- Job: close the rear of a servo motor, hold the rear bearing, and carry the encoder and its cover.
- Datum: joint face to the frame z = 0, z rearward, y up.
- Frame: bore 90, 2 mm cord O-ring; M4 threads at (-27, 44.5), (-44.5, -27), (27, -44.5), (44.5, 27); 3 mm dowel at (27, 44.5), 3 mm proud.
- Bearing 35 x 11 from z = -3, in a pressed steel sleeve 41 outside and 11.8 long, with 0.8 mm behind it for a wave washer of 90 N. Radial load 257 N.
- Shaft tail of 12 mm passes through.
- Encoder: seats at z = 13 in a 57 mm bore, M3 at (±25, 0).
- Cover: face at z = 13, bore 65, 2 mm cord O-ring, M3 at radius 44 at 0, 180 and 270°.
- Windings end at z = -7.3. Stay within 100 mm square; 13 mm bolt heads pass at (±40.7, ±40.7).
- IP67, must come apart for service. 20,000 yearly.

Bearing, frame, encoder and cover all have to share one axis here, so one A380 die casting carries all four seats, and they are turned.

The seat for the sleeve is 41 mm across and runs to z = 8.8, which leaves 4.2 mm of floor behind the washer. The hub round it has a 3.5 mm wall. A 5 mm web joins it to the rim, with six 3 mm ribs on the motor's side, where there is room.

Toward the frame stands a spigot of 89.93 mm, 7 mm long, so it stops 0.3 mm short of the windings' potting. Toward the rear, one ring does two jobs: its 57 mm bore centres the encoder, and its 64.93 mm outside carries the cover. Both spigots have grooves that squeeze the cord by a fifth.

O-rings make joints stick, so each joint has two opposed notches, 6 mm wide and 1.5 mm deep, for a screwdriver. The corners are cut back to let the mounting bolts past.

The part in FreeCAD (millimetres):

```python
"""Rear bracket."""

from math import cos, radians, sin, tan

import FreeCAD as App
import Part
from FreeCAD import Vector

STOCK = 0.6  # on cast faces that are machined
DRAFT = 2
CORE_DRAFT = 3
LEAD_IN = 0.5
SPIGOT_PLAY = 0.07  # on the diameter, H7/f7
SPIGOT_L = 7
GROOVE_W = 2.6
GROOVE_DEPTH = 1.6
GROOVE_LAND = 2.3
PRY_W, PRY_H, PRY_X, PRY_REACH, PRY_ANGLES = 6, 1.5, 20, 46, (45, 225)  # two opposed notches at each joint of the rear bracket
M4_CLEAR = 4.5
FLANGE = 100
RIBS = 6
RIB_W = 3
REAR_W = 11
REAR_BEARING_AT = 92
REAR_LINER_D = 41
WAVE_GAP = 0.8
M3_THREAD, M3_DRILL = 7.5, 9  # blind holes in the brackets
FRAME_AT = 10
FRAME_L = 85
RELIEF_R = 9
FRAME_BORE = 90
TIE_X = 27
TIE_Y = 44.5
TIE_HEAD_D = 7.5
TIE_HEAD_DEPTH = 3.5
DOWEL_HOLE_D = 3.1
DOWEL_HOLE_DEPTH = 4
DOWEL_AT = (TIE_X, TIE_Y)
REAR_AT = FRAME_AT + FRAME_L
REAR_T, REAR_LAND_W, REAR_LAND_R, DRUM_D, DRUM_END, REAR_EDGE_R = 8, 64.5, 4.5, 97, 13, 1
REAR_HUB_D, REAR_RIM_BORE, REAR_WEB_T, REAR_RIB_TOP, SHAFT_HOLE_D = 48, 83, 5, 1, 13
REAR_HUB_END = REAR_BEARING_AT - REAR_AT
REAR_SEAT_FLOOR = REAR_HUB_END + REAR_W + WAVE_GAP
ENCODER_SEAT_D, ENCODER_SCREW_X, ENCODER_BOSS_D = 57, 25, 7
COVER_BORE = 65
COVER_SCREW_R = 44
COVER_SCREW_ANGLES = (0, 180, 270)  # the encoder's cable socket, on the cover, takes the fourth place

ORIGIN = Vector(0, 0, 0)
Z = Vector(0, 0, 1)


def polar(radius, angle):
    return radius * cos(radians(angle)), radius * sin(radians(angle))


def turned(x, y, angle):
    """The point (x, y), turned about the origin."""
    c, s = polar(1, angle)
    return x * c - y * s, x * s + y * c


def lean(depth, angle=DRAFT):
    return depth * tan(radians(angle))


def outline(corners, place):
    """A wire through corners (u, v), or (u, v, radius) where they are rounded."""
    points = [place.multVec(Vector(corner[0], corner[1], 0)) for corner in corners]
    bends = []
    for i, corner in enumerate(corners):
        point = points[i]
        if len(corner) == 2:
            bends.append((point,))
            continue
        radius = corner[2]
        before = (points[i - 1] - point).normalize()
        after = (points[(i + 1) % len(points)] - point).normalize()
        half = before.getAngle(after) / 2
        middle = (before + after).normalize() * (radius / sin(half) - radius)
        bends.append((point + before * (radius / tan(half)), point + middle, point + after * (radius / tan(half))))
    edges = []
    for i, bend in enumerate(bends):
        edges.append(Part.LineSegment(bends[i - 1][-1], bend[0]).toShape())
        if len(bend) == 3:
            edges.append(Part.Arc(*bend).toShape())
    return Part.Wire(edges)


def level(z):
    return App.Placement(Vector(0, 0, z), App.Rotation())


def section(*corners):
    """A half section (r, z), to be revolved about Z."""
    return Part.Face(outline(corners, App.Placement(ORIGIN, App.Rotation(Vector(1, 0, 0), 90))))


def relieved_square(width, land, land_r, relief_r=RELIEF_R):
    """Corners of the bracket's square outline, relieved for the mounting bolts."""
    quarter = [(width / 2, land / 2, land_r), (land / 2, land / 2, relief_r), (land / 2, width / 2, land_r)]
    return [(*turned(x, y, 90 * k), r) for k in range(4) for x, y, r in quarter]


def spigot(bore, face, way):
    """Outline (r, z) of a spigot for that bore, from its root on `face` to its tip, with the O-ring's groove."""
    r, floor = (bore - SPIGOT_PLAY) / 2, bore / 2 - GROOVE_DEPTH
    steps = [(r, 0), (r, GROOVE_LAND), (floor, GROOVE_LAND), (floor, GROOVE_LAND + GROOVE_W), (r, GROOVE_LAND + GROOVE_W),
             (r, SPIGOT_L - LEAD_IN), (r - LEAD_IN, SPIGOT_L)]
    return [(radius, face + way * z) for radius, z in steps]


def blind_hole(d, thread, drilled, tap_drill):
    """Half section of a tapped hole that runs down from z = 0 and ends in the point of a 140 degree drill."""
    return section((0, 0), (d / 2, 0), (d / 2, -thread), (tap_drill / 2, -thread), (tap_drill / 2, -drilled), (0, -drilled - lean(tap_drill / 2, 20)))


def tapped(d, thread, drilled):
    return blind_hole(d, thread, drilled, {2.5: 2.05, 3: 2.5, 4: 3.3, 5: 4.2}[d]).revolve(ORIGIN, Z, 360)


TIE_POINTS = [turned(-TIE_X, TIE_Y, 90 * k) for k in range(4)]
COVER_POINTS = [polar(COVER_SCREW_R, angle) for angle in COVER_SCREW_ANGLES]
ENCODER_POINTS = [(side * ENCODER_SCREW_X, 0) for side in (1, -1)]


def pry_notches(z, angles, across=0):
    """Notches for a screwdriver's blade in a face at z, which open outward at those angles"""
    notch = Part.makeBox(PRY_W, PRY_W, 2 * PRY_H, Vector(PRY_REACH, across - PRY_W / 2, z - PRY_H))
    return [notch.rotated(ORIGIN, Z, angle) for angle in angles]


def frame_notches():
    return pry_notches(0, (90, 270), -PRY_X)


def rib_outline(inset, z):
    """Outline of the rib on the x axis, at that height."""
    middle = (REAR_HUB_D + REAR_RIM_BORE) / 4
    u, v = (REAR_RIM_BORE - REAR_HUB_D) / 4 + 1 - inset, RIB_W / 2 - inset
    return outline([(middle - u, -v), (middle + u, -v), (middle + u, v), (middle - u, v)], level(z))


def rear_casting():
    """The rear bracket as it leaves the die, which parts on the face toward the frame."""
    rim, hub, back, ring = -SPIGOT_L - STOCK, REAR_HUB_END - STOCK, DRUM_END + STOCK, DRUM_END + SPIGOT_L + STOCK
    web, floor = DRUM_END - REAR_WEB_T, REAR_SEAT_FLOOR - STOCK
    collar, seat, hole = FRAME_BORE / 2 + STOCK, REAR_LINER_D / 2 - STOCK, SHAFT_HOLE_D / 2 - STOCK

    inset = lean(REAR_T + STOCK)
    casting = Part.makeLoft([
        outline(relieved_square(FLANGE, REAR_LAND_W, REAR_LAND_R), level(-STOCK)),
        outline(relieved_square(FLANGE - 2 * inset, REAR_LAND_W - 2 * inset, REAR_LAND_R - inset, RELIEF_R + inset), level(REAR_T)),
    ], True, True)
    casting = casting.makeFillet(REAR_EDGE_R, [e for e in casting.Edges if e.CenterOfMass.z > REAR_T - 0.01])
    casting = casting.cut(Part.makeCylinder(FRAME_BORE / 2 - 1, 4 * REAR_T, Vector(0, 0, -2 * REAR_T)))

    # Spigot, web, bearing hub, drum and the ring that carries the cover
    body = section(
        (collar + lean(SPIGOT_L), -STOCK), (collar, rim), (REAR_RIM_BORE / 2, rim), (REAR_RIM_BORE / 2 - lean(web - rim, CORE_DRAFT), web, 1.5),
        (REAR_HUB_D / 2 + lean(web - hub, CORE_DRAFT), web, 1.5), (REAR_HUB_D / 2, hub), (seat, hub),
        (seat - lean(floor - hub, CORE_DRAFT), floor, 0.8),
        (hole, floor), (hole - lean(back - floor, 2 * CORE_DRAFT), back), (ENCODER_SEAT_D / 2 - STOCK - lean(SPIGOT_L, CORE_DRAFT), back, 0.8),
        (ENCODER_SEAT_D / 2 - STOCK, ring), (COVER_BORE / 2 + STOCK, ring), (COVER_BORE / 2 + STOCK + lean(SPIGOT_L, CORE_DRAFT), back, 0.8),
        (DRUM_D / 2 - lean(back - REAR_T), back), (DRUM_D / 2, REAR_T), (DRUM_D / 2 + lean(REAR_T / 2), REAR_T / 2),
        (collar + lean(SPIGOT_L), REAR_T / 2)).revolve(ORIGIN, Z, 360)
    casting = casting.fuse(body).removeSplitter()
    casting = casting.cut(frame_notches() + pry_notches(DRUM_END, PRY_ANGLES))

    # Ribs, and bosses for the encoder's screws
    height = web - REAR_RIB_TOP
    inset = lean(height, CORE_DRAFT)
    rib = Part.makeLoft([rib_outline(0, web), rib_outline(inset, REAR_RIB_TOP)], True, True)
    ribs = [rib.rotated(ORIGIN, Z, 90 + 360 / RIBS * k) for k in range(RIBS)]
    bosses = [Part.makeCone(ENCODER_BOSS_D / 2, ENCODER_BOSS_D / 2 + inset, height, Vector(x, y, REAR_RIB_TOP)) for x, y in ENCODER_POINTS]
    return casting.fuse(ribs + bosses).removeSplitter()


far, seat, ring, between = FLANGE, REAR_LINER_D / 2, DRUM_END + SPIGOT_L, (REAR_HUB_D + REAR_RIM_BORE) / 4
bracket = rear_casting()

# Joint face, spigot and the seat of the liner
bracket = bracket.cut(section(
    (far, 0), *spigot(FRAME_BORE, 0, -1), (between, -SPIGOT_L), (between, REAR_HUB_END), (seat + LEAD_IN, REAR_HUB_END),
    (seat, REAR_HUB_END + LEAD_IN), (seat, REAR_SEAT_FLOOR), (SHAFT_HOLE_D / 2, REAR_SEAT_FLOOR), (SHAFT_HOLE_D / 2, far),
    (0, far), (0, -far), (far, -far)).revolve(ORIGIN, Z, 360))

# Seats of cover and encoder
bracket = bracket.cut(section(
    (far, DRUM_END), *spigot(COVER_BORE, DRUM_END, 1), (ENCODER_SEAT_D / 2 + LEAD_IN, ring), (ENCODER_SEAT_D / 2, ring - LEAD_IN),
    (ENCODER_SEAT_D / 2, DRUM_END), (0, DRUM_END), (0, far), (far, far)).revolve(ORIGIN, Z, 360))

holes = []
for x, y in TIE_POINTS:
    holes.append(Part.makeCylinder(M4_CLEAR / 2, DRUM_END, Vector(x, y, 0)).fuse(
        Part.makeCylinder(TIE_HEAD_D / 2, DRUM_END, Vector(x, y, REAR_T - TIE_HEAD_DEPTH))))
for x, y in COVER_POINTS + ENCODER_POINTS:
    holes.append(tapped(3, M3_THREAD, M3_DRILL).translated(Vector(x, y, DRUM_END)))
holes.append(Part.makeCylinder(DOWEL_HOLE_D / 2, DOWEL_HOLE_DEPTH, Vector(*DOWEL_AT, 0)))

result = bracket.cut(holes).removeSplitter()
Part.show(result)
```
